Splashed water and dust must not enter a robot's base between its cast rear wall and the steel plate that holds the connectors. The wall's window is 300 × 100 mm with 14 mm corners and sits in a recess of 348 × 148 mm whose floor is left as cast; the plate is 344 × 144 mm, and six M6 screws pull it down at x −161, 0 and 161, y ±61 from the window's centre. The joint closes to 1.6 mm, and the base works indoors near greased gears. A year's build takes 150.

A cast floor is rough, so the seal has to be soft and fairly thick. A 2 mm rubber sheet closed to 1.6 mm gives 0.4 mm to fill the unevenness. I choose NBR because grease may reach it, and it must be closed-cell sponge. A solid sheet would not seal here: rubber keeps its volume, so to close by 0.4 mm the 22 mm band would have to spread by 22 × 0.4 / 1.6 = 5.5 mm. Friction holds it back, and the 4 mm plate would bow between screws 161 mm apart and leave the hollows of the floor open. Sponge yields easily, so the screws are tightened only until the joint is down to 1.6 mm, and threadlocker keeps them there. The recess hides the joint, but M6 has a pitch of 1 mm, so that is 0.4 of a turn after the screw's head, the plate and the sponge touch.

The frame matches the plate outside and the window inside, which makes it 22 mm wide. The 6.6 mm screw holes run down the middle of that band and leave 7.7 mm of rubber on each side, so water can't creep past a screw. It lies 2 mm inside the recess all round and can't be pinched at the edge. A knife plotter cuts it from sheet and needs no die. A laser is ruled out, since NBR sponge often holds PVC, which gives off hydrogen chloride when it burns. The sponge, the knife and the closing to 1.6 mm have no shape of their own, so a comment beside the thickness in the model gives them.

The model, in build123d:

```python
"""Rear gasket."""

import math
from collections import namedtuple
from build123d import *

Thread = namedtuple("Thread", "pitch core clear head key sink")
METRIC = {3: Thread(0.5, 2.5, 3.4, 5.5, 2.5, 6.5), 4: Thread(0.7, 3.3, 4.5, 7, 3, 8), 5: Thread(0.8, 4.2, 5.5, 8.5, 4, 10), 6: Thread(1, 5, 6.6, 10, 5, 11),
          8: Thread(1.25, 6.8, 9, 13, 6, 15), 10: Thread(1.5, 8.5, 11, 16, 8, 18), 12: Thread(1.75, 10.2, 13.5, 18, 10, 20),
          16: Thread(2, 14, 17.5, 24, 14, 26), 20: Thread(2.5, 17.5, 22, 30, 17, 33)}
REAR_WINDOW = (300, 100)
SIDE_WINDOW = (230, 84)
WINDOW_RIM = 22
GASKET_T = 2  # closed-cell NBR sponge, cut by knife and never by laser; the screws close it to 1.6, and threadlocker holds them


def belt(circles, inset=0):
    """The face inside a belt that runs anticlockwise round circles (x, y, r); with r under 0 it passes inside of that one."""
    circles = [(Vector(x, y), r - inset) for x, y, r in circles]
    runs = []
    for (a, ra), (b, rb) in zip(circles, circles[1:] + circles[:1]):
        out = (b - a).normalized().rotate(Axis.Z, -math.degrees(math.acos((ra - rb) / (b - a).length)))
        runs.append((a + out * ra, b + out * rb))
    with BuildSketch(mode=Mode.PRIVATE) as face:
        with BuildLine():
            for (start, end), (after, _) in zip(runs, runs[1:] + runs[:1]):
                Line(start, end)
                if (after - end).length > 1e-6:
                    TangentArc(end, after, tangent=end - start)
        make_face()
    return face.sketch.face() if face.sketch.face().normal_at().Z > 0 else -face.sketch.face()


def polygon(corners, inset=0):
    """The face inside corners (x, y) or (x, y, radius); inset moves every side inward."""
    points = [Vector(c[0], c[1]) for c in corners]
    if sum(a.cross(b).Z for a, b in zip(points, points[1:] + points[:1])) < 0:
        return polygon(corners[::-1], inset)
    circles = []
    for k, corner in enumerate(corners):
        a, b = (points[k] - points[k - 1]).normalized(), (points[(k + 1) % len(points)] - points[k]).normalized()
        left = math.copysign(1, a.cross(b).Z)
        r = left * max(corner[2] - left * inset, 4) if len(corner) > 2 else 0
        centre = points[k] + (a + b).rotate(Axis.Z, 90) * ((r + inset) / (1 + a.dot(b)))
        circles.append((centre.X, centre.Y, r))
    return belt(circles)


def oblong(length, width, r, x=0, y=0):
    return polygon([(x + i * length / 2, y + j * width / 2, r) for i, j in ((-1, -1), (1, -1), (1, 1), (-1, 1))])


def disc(x, y, r):
    return Pos(x, y) * Face(Wire.make_circle(r))


def window_screws(window):
    return [(i * (window[0] + WINDOW_RIM) / 2, j * (window[1] + WINDOW_RIM) / 2) for i in (-1, 0, 1) for j in (-1, 1)]


Plate = namedtuple("Plate", "outline thickness windows holes taps", defaults=((), (), ()))
passing = lambda points, m: [(x, y, METRIC[m].clear) for x, y in points]
rim_of = lambda window: oblong(window[0] + 2 * WINDOW_RIM, window[1] + 2 * WINDOW_RIM, 10)
REAR_GASKET, SIDE_GASKET = (Plate(rim_of(w), GASKET_T, [oblong(*w, 14)], passing(window_screws(w), 6)) for w in (REAR_WINDOW, SIDE_WINDOW))
plate = REAR_GASKET

with BuildPart() as sheet:
    with BuildSketch():
        add(plate.outline)
        for window in (*plate.windows, *(disc(x, y, d / 2) for x, y, d in (*plate.holes, *plate.taps))):
            add(window, mode=Mode.SUBTRACT)
    extrude(amount=plate.thickness, dir=(0, 0, 1))

result = sheet.part
```
